Please cover the angle sensor on the side of a robot's wrist. The robot works in rain and the wrist gets bumped.

Origin is the sensor's axis, on the flat that it sits on. The flat is 41.7 mm wide and reaches 34 mm to one side and 35 mm to the other along the arm. The sensor is a ring 33 mm across and 6 mm high, and a rod's end rises 7 mm through its middle. Its lead comes up through a 5.5 mm hole in the flat, 14.5 mm from the axis. Two M3 threads for the cover are 27 mm from the axis, opposite each other, on a line turned 20° clockwise from the arm's length, seen from outside.

There's no load beyond knocks, and nothing limits the height. The cover has to come off for setting the sensor. We build 30 robots a year with one each.

A round sensor on a narrow flat suggests a round hat on an oblong foot. The foot is 66 x 41 mm with full-round ends, so it stays within the flat. At 3 mm thick it carries two 3.4 mm holes for the M3 screws, whose heads stand clear of the hat.

The hat is 40 mm across, with a 35 mm pocket that leaves 1 mm round the sensor and a 2.5 mm wall. The pocket is 17 mm deep and the roof 5 mm thick. The top edge has a 2 mm chamfer, so a knock slides off.

It is milled in one piece from 6061-T6. A folded sheet cover would have corner seams to seal, and a pressed one needs a tool that 30 a year can't repay. Milled, the foot is also flat enough to close on a bead of sealant.

CAD program (FreeCAD, mm):

```python
"""Wrist cap. The sensor's axis is y, and the flat lies at y = 28; x runs along the arm."""

import math
import FreeCAD as App
import Part
from FreeCAD import Vector

CLEARANCE = {3: 3.4, 4: 4.5, 5: 5.5, 6: 6.6, 8: 9}  # ISO 273


def polar(radius, angle):
    return radius * math.cos(math.radians(angle)), radius * math.sin(math.radians(angle))


def bolt_circle(count, diameter, first=0):
    return [polar(diameter / 2, first + 360 * k / count) for k in range(count)]


WRIST_CAP_SCREWS = bolt_circle(2, 54, 20)
Y = Vector(0, 1, 0)


def slot(length, width, level):
    """A face with round ends, long in x and square to y."""
    r = width / 2
    c = length / 2 - r
    return Part.Face(Part.Wire([
        Part.LineSegment(Vector(-c, level, -r), Vector(c, level, -r)).toShape(),
        Part.Arc(Vector(c, level, -r), Vector(c + r, level, 0), Vector(c, level, r)).toShape(),
        Part.LineSegment(Vector(c, level, r), Vector(-c, level, r)).toShape(),
        Part.Arc(Vector(-c, level, r), Vector(-c - r, level, 0), Vector(-c, level, -r)).toShape(),
    ]))


plate = slot(66, 41, 28).extrude(Y * 3)

boss = Part.makeCylinder(40 / 2, 50 - 29, Vector(0, 29, 0), Y)
boss = boss.makeChamfer(2, [e for e in boss.Edges if e.CenterOfMass.y > 49.9])

holes = [Part.makeCylinder(35 / 2, 17, Vector(0, 28, 0), Y)]
holes += [Part.makeCylinder(CLEARANCE[3] / 2, 3, Vector(x, 28, z), Y) for x, z in WRIST_CAP_SCREWS]

result = plate.fuse(boss).removeSplitter().cut(holes).removeSplitter()
Part.show(result)
```
